The guard covers a humanoid's knee from the front and moves with the shank. Origin on the knee axis, which runs along x; y rearward, z up.

- Shank fork: outer faces at x = ±27, each with M3 threads at y = −11 and 8, z = −24. Pin washers stand 3.5 mm off these faces.
- The thigh enters the fork from above and swings to the rear by 135°. A rod, at x = 8 to 17 on one side, comes down in front of it.
- Above the axis, and behind it down to 63° below horizontal, thigh covers sweep past. Stay there within a barrel of radius 45.5 mm in the middle and 38.5 mm at x = ±39.
- Shank cover: its top edge is at z = −45 at y = −1, and falls from there by 0.055 mm per mm, both forward and rearward. It is 78 mm wide, y from −41 to 29.
- On each side a 70 mm cap, 3 mm thick, snaps into a 28 mm bore 6 mm long.

Light knocks, indoors, painted. One shape for both knees; 300 a year.

The shape has bosses and snap sockets that face sideways inside a closed front. A mould would need slides for each of them, so at 300 a year I print it in PA12, with 1.6 mm walls.

- The front is a barrel about the knee axis, 45 mm in radius in the middle and 38 mm at the sides, so the thigh cover passes at every angle.
- Below, it runs into the shank cover's outline and ends 0.3 mm above its edge in front. Behind y = −1 the guard's edge is level, so the gap opens to 1.6 mm at the rear.
- Top and rear are open between x = ±31 for the thigh. In the middle 40 mm the front edge is cut lower, to 24° above horizontal, for the rod. That cut is symmetrical, so one guard fits both knees.
- Four bosses stand on the fork, with floors 2.5 mm thick under their screw heads. Their screws sit under the side caps and don't show. The rear two run on into the opening for the thigh, as far as x = ±27. Cut off at its edge, x = ±31, they would end 4 mm short and lose their floors, so their screws would hold nothing and the guard could tip about the front pair. They stay outside the fork, and the thigh swings inside it.
- Each side has a recess 2 mm deep and 70.4 mm across, with a 28 mm sleeve in it for the cap. The sleeve also gives access to the knee pin's screw.

The model, in CadQuery:

```python
"""Knee guard. Wraps the shank's fork from the front; the thigh cover's tip rides over it. Its lower edge follows the front shank cover's."""

import math
import cadquery as cq

CLEAR = {2: 2.4, 2.5: 2.9, 3: 3.4, 4: 4.5, 5: 5.5, 6: 6.6, 8: 9.0}  # ISO 273 medium
HEAD = {2: 3.8, 2.5: 4.5, 3: 5.5, 4: 7.0, 5: 8.5, 6: 10.0, 8: 13.0}  # ISO 4762
WALL = 1.6
SEAM = 0.3
BOSS_D = 9.5
BOSS_FLOOR = 2.5
SHUT_OFF = 0.055  # lean of a cover's end where cavity and core shut on each other
KNEE_FORK = (17, 27)
KNEE_GUARD, KNEE_CAP_D = (45, 38, 39), 70  # radius in the middle and at the sides, half width
SHANK_SEAM = -1  # y, where a cover is widest and its mould parts
SHANK_TOP = (-43, -39, 39, -41, 29, (4.5, 2.9), SHANK_SEAM)


def polar(r, angle, u=0.0, v=0.0):
    return u + r * math.cos(math.radians(angle)), v + r * math.sin(math.radians(angle))


def along_x(corners, x0, x1):
    """Extrudes an outline drawn in y, z."""
    return cq.Workplane("YZ", origin=(x0, 0, 0)).polyline(corners).close().extrude(x1 - x0)


def rib_line(z, x0, x1, y0, y1, n, mid):
    """The outline across Z at z: x0 to x1 wide at y = mid, y0 to y1 deep. n: 2 an ellipse, 3 full, 6 nearly square; (above, below)."""
    x, half, edges = (x0 + x1) / 2, (x1 - x0) / 2, []
    for high, power in zip((y1 - mid, y0 - mid), n):
        turns = [k * math.pi / 400 for k in range(401)]
        rise = [abs(math.sin(t)) ** (2 / power) if 0 < k < 400 else 0 for k, t in enumerate(turns)]
        fine = [cq.Vector(x + half * math.copysign(abs(math.cos(t)) ** (2 / power), math.cos(t)), mid + high * r, z) for t, r in zip(turns, rise)]
        run = [0]
        for a, b in zip(fine, fine[1:]):
            run.append(run[-1] + (b - a).Length)
        points = [fine[0]]
        for k in range(1, 12):
            s = run[-1] * k / 12
            i = sum(r <= s for r in run) - 1
            points.append(fine[i] + (fine[i + 1] - fine[i]) * ((s - run[i]) / (run[i + 1] - run[i])))
        points.append(fine[-1])
        ways = [cq.Vector(0, way * high, 0).normalized() * (run[-1] / 12) for way in (1, -1)]
        edges.append(cq.Edge.makeSpline(points, tangents=ways, parameters=list(range(13)), scale=False))
    return cq.Wire.assembleEdges(edges)


def even(rows):
    """Rows at even steps, on curves that pass through the given ones and never overshoot them: a loft through uneven sections bulges."""
    flat = [(*r[:5], *r[5], r[6]) for r in rows]
    steps = [math.hypot(b[0] - a[0], max(abs(v - u) for u, v in zip(a[1:5], b[1:5]))) for a, b in zip(flat, flat[1:])]
    rates = [[(v - u) / h for u, v in zip(a, b)] for a, b, h in zip(flat, flat[1:], steps)]
    slopes = [rates[0], *([2 * p * q / (p + q) if p * q > 0 else 0 for p, q in zip(a, b)] for a, b in zip(rates, rates[1:])), rates[-1]]
    out, count = [], min(max(round(sum(steps) / 15), 20), 40)
    for i in range(count):
        s, k = i * sum(steps) / (count - 1), 0
        while k < len(steps) - 1 and s > steps[k]:
            s, k = s - steps[k], k + 1
        t, h = s / steps[k], steps[k]
        r = [(1 + 2 * t) * (1 - t) ** 2 * a + t * (1 - t) ** 2 * h * p + t * t * (3 - 2 * t) * b + t * t * (t - 1) * h * q for a, b, p, q in zip(flat[k], flat[k + 1], slopes[k], slopes[k + 1])]
        out.append((*r[:5], (r[5], r[6]), r[7]))
    return out


def inset(rows, wall, past):
    def slope(k, i):
        a, b = rows[max(k - 1, 0)], rows[min(k + 1, len(rows) - 1)]
        return (b[i] - a[i]) / (b[0] - a[0])

    out = [(r[0], *(r[i] + wall * math.hypot(1, slope(k, i)) * (1 if i % 2 else -1) for i in range(1, 5)), *r[5:]) for k, r in enumerate(rows)]
    out[0] = (out[0][0] - past, *out[0][1:])
    out[-1] = (out[-1][0] + past, *out[-1][1:])
    return out


def skin(rows, wall=0.0, past=0.2):
    """A smooth solid along z through the rows; with a wall, the room inside it, which runs past its open ends."""
    if wall:
        rows = inset(rows, wall, past)
    return cq.Workplane(obj=cq.Solid.makeLoft([rib_line(*row) for row in even(rows)]))


def posts(x, places, d, length):
    """Cylinders that stand outward from x on both sides, at places in y, z."""
    post = cq.Workplane("YZ", origin=(x, 0, 0)).pushPoints(places).circle(d / 2).extrude(length)
    return post.mirror("YZ", union=True)


def wedge(angle, v, far=600):
    """The room behind a limb that the next one folds into, in y and z: beyond a line through (0, v) at that angle from +y."""
    return [(0, v), (far, v), polar(far, angle, 0, v)]


WASHER_T = 3.5


def knee_barrel(grow=0.0):
    middle, edge, half = (size + grow for size in KNEE_GUARD)
    return (
        cq.Workplane("XY")
        .moveTo(-half, edge)
        .threePointArc((0, middle), (half, edge))
        .lineTo(half, 0)
        .lineTo(-half, 0)
        .close()
        .revolve(360, (0, 0, 0), (1, 0, 0))
    )


GUARD_BOLTS = [(y, -24) for y in (-11, 8)]
CAP_SOCKET = 28, 6  # bore and length of the sleeve that a knee cap snaps into

half, low, inner = KNEE_GUARD[2], SHANK_TOP[0] - 2 + SEAM, KNEE_FORK[1] + WASHER_T + 0.5
neck = [(low - 3, *SHANK_TOP[1:]), (-25, -38, 38, -41.5, 30, (4.5, 3), SHANK_SEAM), (-6, -37.5, 37.5, -42, 30, (4.5, 3), SHANK_SEAM)]

above = cq.Workplane("XY", origin=(0, 0, low + 2)).box(200, 200, 200, centered=(True, True, False))
guard = knee_barrel().intersect(above).union(skin(neck))

between = cq.Workplane("YZ", origin=(WALL + 2 - half, 0, 0)).circle(70).extrude(2 * (half - WALL - 2))
for room in (knee_barrel(-WALL), skin(neck, WALL)):
    guard = guard.cut(room.intersect(between))

guard = (
    guard
    .cut(along_x([(-60, low - 60 * SHUT_OFF), (SHANK_SEAM, low), (60, low), (60, low - 9), (-60, low - 9)], -60, 60))
    .cut(along_x([(0, 0), polar(70, 156), (0, 70)], -20, 20))
    .cut(along_x([(0, 0), polar(70, 124), (70, 70), (70, -70), (0, -70)], -inner, inner))
    .union(posts(KNEE_FORK[1], GUARD_BOLTS, BOSS_D, half - KNEE_FORK[1] - 3))  # after the thigh's opening, which would cut the rear two short of the fork
    .cut(along_x(wedge(-63, 0), -half, half).cut(knee_barrel(0.2)))
    .union(posts(inner, [(0, 0)], CAP_SOCKET[0] + 2 * WALL, CAP_SOCKET[1]))
    .cut(posts(half - 2, [(0, 0)], KNEE_CAP_D + 0.4, 2))
    .cut(posts(half - 2 - CAP_SOCKET[1], [(0, 0)], CAP_SOCKET[0], 2 + CAP_SOCKET[1]))
    .cut(posts(KNEE_FORK[1], GUARD_BOLTS, CLEAR[3], 90))
    .cut(posts(KNEE_FORK[1] + BOSS_FLOOR, GUARD_BOLTS, HEAD[3] + 0.7, 90))
)

result = guard
```
